The turning handle of a hand crank runs on this spindle, which stands out from the end of the crank's arm. The arm is 8 mm thick and 26 mm wide, with an M10 thread right through it. The handle is a 78 mm plastic grip with a 12.25 mm bore; a recess at its outer end, 14.5 mm across and 4.5 mm deep, takes the head of an M8 x 12 button screw that keeps it on. A hand pushes sideways with 200 N at the grip's middle, in either direction, and the grip must turn freely. Sweaty hands and damp workshops are normal; 2,000 a year are needed.

A stud alone would take the hand's bending in its thread. I therefore put a hexagon, 16 mm across flats and 4 mm thick, between stud and shank. Screwed down hard on the arm, it takes the bending on its face and gives the spanner a hold.

The shank is 12 mm in diameter. At the hexagon, 200 N × 39 mm over 170 mm³ gives 46 MPa, which C45 carries easily. A 0.4 mm fillet softens that corner. The shank is 74 mm long, 0.5 mm more than the bore up to the recess, so the button screw clamps on the spindle and the grip stays free.

The M10 stud is 8 mm long, flush with the arm's far face, with a 1.5 mm relief so that the hexagon seats. The outer end is tapped M8, 15 mm deep. I turn it from hexagon bar and zinc plate it against damp.

The model, in CadQuery:

```python
"""Grip spindle."""

import math

import cadquery as cq

CORE = {6: 5, 8: 6.8, 10: 8.5}  # tap drills
CHAMFER = 1
ARM_T = 8
GRIP_L = 78
GRIP_SINK = 4.5
GRIP_FLOAT = 0.25
SPINDLE_D, SPINDLE_R, SPINDLE_AF, SPINDLE_HEX = 12, 0.4, 16, 4  # the hexagon is drawn tight on the arm and takes the hand's bending
SPINDLE_M, SPINDLE_RELIEF_D, SPINDLE_RELIEF_L = 10, 8, 1.5  # its stud, thread-locked
GRIP_M = 8
GRIP_TAP = 15
GRIP_DRILL = 18
SPINDLE_L = SPINDLE_HEX + GRIP_L - GRIP_SINK + 2 * GRIP_FLOAT  # from the arm

spindle = (
    cq.Workplane("XY")
    .polygon(6, SPINDLE_AF / math.cos(math.pi / 6))
    .extrude(SPINDLE_HEX)
    .faces(">Z").workplane()
    .circle(SPINDLE_D / 2)
    .extrude(SPINDLE_L - SPINDLE_HEX)
    .edges("%CIRCLE").edges("<Z").fillet(SPINDLE_R)
    .faces("<Z").workplane()
    .circle(SPINDLE_RELIEF_D / 2)
    .extrude(SPINDLE_RELIEF_L)
    .faces("<Z").workplane()
    .circle(SPINDLE_M / 2)
    .extrude(ARM_T - SPINDLE_RELIEF_L)
    .faces("<Z").edges().chamfer(CHAMFER)
    .faces(">Z").workplane()
    .cboreHole(CORE[GRIP_M], GRIP_M, GRIP_TAP, GRIP_DRILL)
)

result = spindle
```
